- Closes a toy's bay for two AA cells and opens only with a screwdriver.
- Datum: the bay's rim, on the midplane, at the upright wall in front. Sizes in mm.
  - Bay: 32 wide, ends at 62.1.
  - Front wall: an opening 24.2 wide and 1.7 high above the rim.
  - Rear wall, left half: an opening 1.8 to 3.6 below the rim, out to 14.6 from the middle.
  - M2 thread: 12 to the right, at 59.2, its top 1.6 below the rim. A nylon washer on the screw, 3.2 wide and 0.4 thick, lies on it and keeps the screw in the opened door.
  - Side walls: finger notches from 7.8 to 52.8, 9.6 deep, ends sloping in by 2. The door must close them.
  - A tail part 3.7 wide on the midplane, 1.1 behind the bay and from 1.45 above the rim. It stays on when cells are changed.
- Load: the cells' 0.45 N when upturned, and prying fingers.
- 50,000 a year.

One screw in a corner can't hold a 62 mm door, so the other edges hook in. The door drops on 2 mm to the rear and slides forward. A 22 mm tongue then lies under the front wall's roof, and a 9 mm hook reaches through the left rear opening. The countersunk M2 screw holds the last corner and stops the slide.

The plate is ABS, 1.4 mm thick, which fits the 1.7 mm opening. A notch 6 mm wide and 1.2 mm deep in its rear edge lets it slide back and lift past the tail.

Two skirts fill the finger notches. They are 2 mm shorter than the notches, plus a 0.25 mm gap at each end, because they must slide with the door, so a slit of about 2.25 mm stays open behind each. They also stiffen the long edges. A 3 mm rib runs between the cells.

The mould parts at the underside. Only the hook needs a side core.

The model, in CadQuery:

```python
"""Battery door. Its underside, which lies on the bay's rim, is at z = 0; x runs to the left and y to the rear, with the upright wall in front at y = 16.2. The tongue holds the front, the hook and the screw a rear corner each."""

import math
import cadquery as cq

PLAY = 0.05
GAP = 0.25
DRAFT = 0.6
WALL = 1.2
BOSS_END = 16.2
GROOVE = (2.6, 0.8, 0.25)  # the flanks are ribbed: pitch, width, depth
BAY_HALF = 16
BAY_INSIDE = 14.6  # two AA cells (IEC R6, 14.5 x 50.5) side by side
BAY_FRONT = 17
BAY_WALL = 1.2
BAY_LONG = 54.4
BAY_END = 78.3
BAY_TOP = 22.1
DOOR_T = 1.4
DOOR_TAB = 22
DOOR_CATCH = 1.8  # the tongue and the hook reach this far under the box
DOOR_SLIDE = 2  # the door slides back, then lifts off
DOOR_HOOK = (5.4, 14.4, 1.3, 1.9)  # across from, to, thickness, drop to its toe
DOOR_RELIEF = (6, 1.2)  # clears the tail
DOOR_RIB = (1, 3)
BAY_NOTCH = (24, 69, 12.5, 2)  # bares the cells below their middles, for a fingertip: from, to, floor, slope; the door's skirts close it
LABEL = (20, 46, 0.2)
DOOR_SCREW_AT = (-12, 75.4)  # across, to the rear
DOOR_HEAD = (3.8, 1.2)  # ISO 7046 M2
CELL_L = 50.3
REAR = (0, 1, 0)
SLOPE = math.tan(math.radians(DRAFT))
CELL_FRONT = BAY_FRONT + BAY_WALL + (BAY_LONG - CELL_L) / 2


def patch(x0, x1, y0, y1):
    return cq.Workplane("XY", origin=((x0 + x1) / 2, (y0 + y1) / 2, 0)).rect(x1 - x0, y1 - y0)


def grooves(first, last):
    """The places of the flanks' grooves between two ends."""
    return [k * GROOVE[0] for k in range(math.ceil(first / GROOVE[0]), math.floor(last / GROOVE[0]) + 1)]


def bay_notch(gap=0, slide=0):
    """The notch in a side wall of the bay; with a gap and room to slide, the skirt that closes it."""
    front, rear, floor, slope = BAY_NOTCH
    front, rear, floor = front + gap, rear - gap - slide, floor + gap
    return (
        cq.Workplane("YZ", origin=(0, 0, -BAY_TOP))
        .polyline([(front, BAY_TOP), (front + slope, floor), (rear - slope, floor), (rear, BAY_TOP)])
        .close()
    )


def door_skirt():
    """The left one, ribbed like the flank that it closes."""
    inner, deep = BAY_INSIDE + PLAY, BAY_TOP - BAY_NOTCH[2]
    lean = deep * SLOPE
    section = (
        cq.Workplane("XZ")
        .polyline([(inner, 0), (inner + lean, -deep), (BAY_HALF - lean, -deep), (BAY_HALF, 0)])
        .close()
        .extrude(-BAY_END)
    )
    places = grooves(BAY_NOTCH[0] + GROOVE[0], BAY_NOTCH[1] - DOOR_SLIDE - GROOVE[0])
    outlines = (
        cq.Sketch()
        .push([(y, -(deep + 1) / 2) for y in places])
        .trapezoid(GROOVE[1] + 2 * (deep + 1) * SLOPE, deep + 1, 90 - DRAFT)
    )
    ribbing = (
        cq.Workplane(cq.Plane(origin=(BAY_HALF, 0, 0), xDir=REAR, normal=(1, 0, -SLOPE)))
        .workplane(offset=-GROOVE[2])
        .placeSketch(outlines)
        .extrude(2 * GROOVE[2])
    )
    return bay_notch(GAP, DOOR_SLIDE).extrude(BAY_HALF + 1).intersect(section).cut(ribbing)


def hook_room():
    """Between the door and the toe of its hook."""
    long, high = DOOR_CATCH + 2 * PLAY, DOOR_HOOK[3]
    reach = 2 * BAY_HALF
    spread = 2 * reach * SLOPE
    return (
        cq.Workplane("YZ", origin=(DOOR_HOOK[0], BAY_END - DOOR_CATCH + long / 2, -high / 2))
        .rect(long, high)
        .workplane(offset=reach)
        .rect(long + spread, high + spread)
        .loft(ruled=True)
    )


first, last, thick, drop = DOOR_HOOK
heel = BAY_END + 2 * PLAY + thick

part = (
    patch(-BAY_HALF, BAY_HALF, BOSS_END + 0.2, BAY_END)
    .extrude(DOOR_T)
    .edges("|Z")
    .fillet(1)
    .union(patch(-DOOR_TAB / 2, DOOR_TAB / 2, BOSS_END - DOOR_CATCH, BOSS_END + 1).extrude(DOOR_T))
    .union(patch(first, last, BAY_END - 1, heel).extrude(DOOR_T))
    .cut(cq.Workplane("XY", origin=(0, BAY_END, 0)).rect(DOOR_RELIEF[0], 2 * DOOR_RELIEF[1]).extrude(DOOR_T))
    .faces(">Z")
    .edges()
    .chamfer(0.4)
)
part = (
    part.faces(">Z")
    .workplane(origin=(0, 0, DOOR_T))
    .pushPoints([DOOR_SCREW_AT])
    .cskHole(2.2, DOOR_HEAD[0], 90)
)

# the bed of the label
part = part.cut(
    cq.Workplane("XY", origin=(0, (BAY_FRONT + BAY_END) / 2 - 3, DOOR_T))
    .rect(*LABEL[:2])
    .extrude(-LABEL[2])
    .edges("|Z")
    .fillet(1)
)

part = part.union(patch(first, last, BAY_END - DOOR_CATCH, heel).extrude(-drop - thick)).cut(hook_room())

# guides in the front corners
part = part.union(
    cq.Workplane("XY")
    .pushPoints([(s * (BAY_INSIDE - GAP - WALL / 2), (BAY_FRONT + BAY_NOTCH[0]) / 2 + 0.5) for s in (1, -1)])
    .rect(WALL, 4)
    .extrude(-1.2)
)

# a rib between the cells
narrowing = 2 * DOOR_RIB[1] * SLOPE
part = part.union(
    patch(-DOOR_RIB[0] / 2, DOOR_RIB[0] / 2, CELL_FRONT, BAY_NOTCH[1])
    .workplane(offset=-DOOR_RIB[1])
    .rect(DOOR_RIB[0] - narrowing, BAY_NOTCH[1] - CELL_FRONT - narrowing)
    .loft(ruled=True)
)

skirt = door_skirt()
part = part.union(skirt).union(skirt.mirror("YZ"))

result = part
```
